Cover the front deck of a solar panel cleaning robot, in full sun and spray, 200 times a year. The deck is 1.5 mm sheet, 354 mm wide, and runs from a hinge line to a sloping nose 352 mm ahead of it. Measured from the middle of that line, a swivel base of 94 (fore and aft) × 116 mm stands on the deck 215 mm ahead; its load must not enter the cover. An M16 push button sits 104 mm ahead and 10 right, an M16 lamp 84 ahead and 10 left; each has 16 mm of thread and a 4 mm nut under the deck. A 1 mm hinge leaf lies on top, held by four 2.9 × 6.5 mm tapping screws 7.5 mm ahead of the line, at 50 and 150 mm to each side. The flap behind starts 1 mm past the line.

The cover carries only itself, two panel fittings and a hinge leaf, so a flat plate is enough. ASA stands up to sun, and routing it from sheet needs no mould at 200 a year.

The plate is 351 × 350 mm and stops 1 mm short of the hinge line, which leaves a 2 mm seam. Its thickness is 6 mm: the hinge screws reach 5.5 mm in and don't come through. At the button and lamp, cover, deck and nut add up to 11.5 mm of the 16 mm thread.

An opening of 96 × 118 mm leaves 1 mm all round the swivel base, so its load goes straight to the deck. The panel holes are 16.3 mm and the screw pilots 2.3 mm. The top edge has a 3 mm bevel on three sides; the seam stays square beside the flap. Tape holds the plate down, so it has no fixing holes of its own.

The part in build123d (millimetres):

```python
"""Lid. x points rearward and y to the right; the hinge line lies at x = 120, and z = 0 is the underside."""

from build123d import *

FRAME_Y, PLATE_T = 170, 5
SIDE_Y = FRAME_Y + PLATE_T
BROW_X = -232
LID_T, LID_BEVEL, SEAM_X, SEAM_GAP = 6, 3, 120, 2
PIVOT_X = -95
BUTTON, LAMP = (16, 10), (36, -10)
SMALL_PANEL_D = 16
PANEL_PLAY = 0.3
HATCH_BOLT_X = 7.5
LID_BOLT_Y = (-150, -50, 50, 150)
TAPPING_PILOT = 2.3
BASE_SIZE = (94, 116, 13)
CUT = Mode.SUBTRACT


def block(xs, ys, zs, mode=Mode.ADD):
    with Locations((sum(xs) / 2, sum(ys) / 2, sum(zs) / 2)):
        Box(*(abs(b - a) for a, b in (xs, ys, zs)), mode=mode)


def holes(places, d, depth=None):
    with Locations(*places):
        Hole(d / 2, depth)


def cover_plate(x0, x1, outer_x):
    """A plate whose top edge is bevelled on all sides but the seam; outer_x is the end away from the seam."""
    with BuildPart() as plate:
        block((x0, x1), (-SIDE_Y, SIDE_Y), (0, LID_T))
        fillet([e for e in plate.edges().filter_by(Axis.Z) if abs(e.center().X - outer_x) < 0.1], 6)
        chamfer([e for e in plate.edges().group_by(Axis.Z)[-1] if abs(e.center().X - (x0 + x1 - outer_x)) > 0.1], LID_BEVEL)
    return plate.part


with BuildPart() as lid:
    add(cover_plate(BROW_X, SEAM_X - SEAM_GAP / 2, BROW_X))
    with BuildSketch():
        with Locations((PIVOT_X, 0)):
            RectangleRounded(BASE_SIZE[0] + 2, BASE_SIZE[1] + 2, 5)
    extrude(amount=LID_T, mode=CUT)
    holes([BUTTON, LAMP], SMALL_PANEL_D + PANEL_PLAY)
    holes([(SEAM_X - HATCH_BOLT_X, y) for y in LID_BOLT_Y], TAPPING_PILOT)

result = lid.part
```
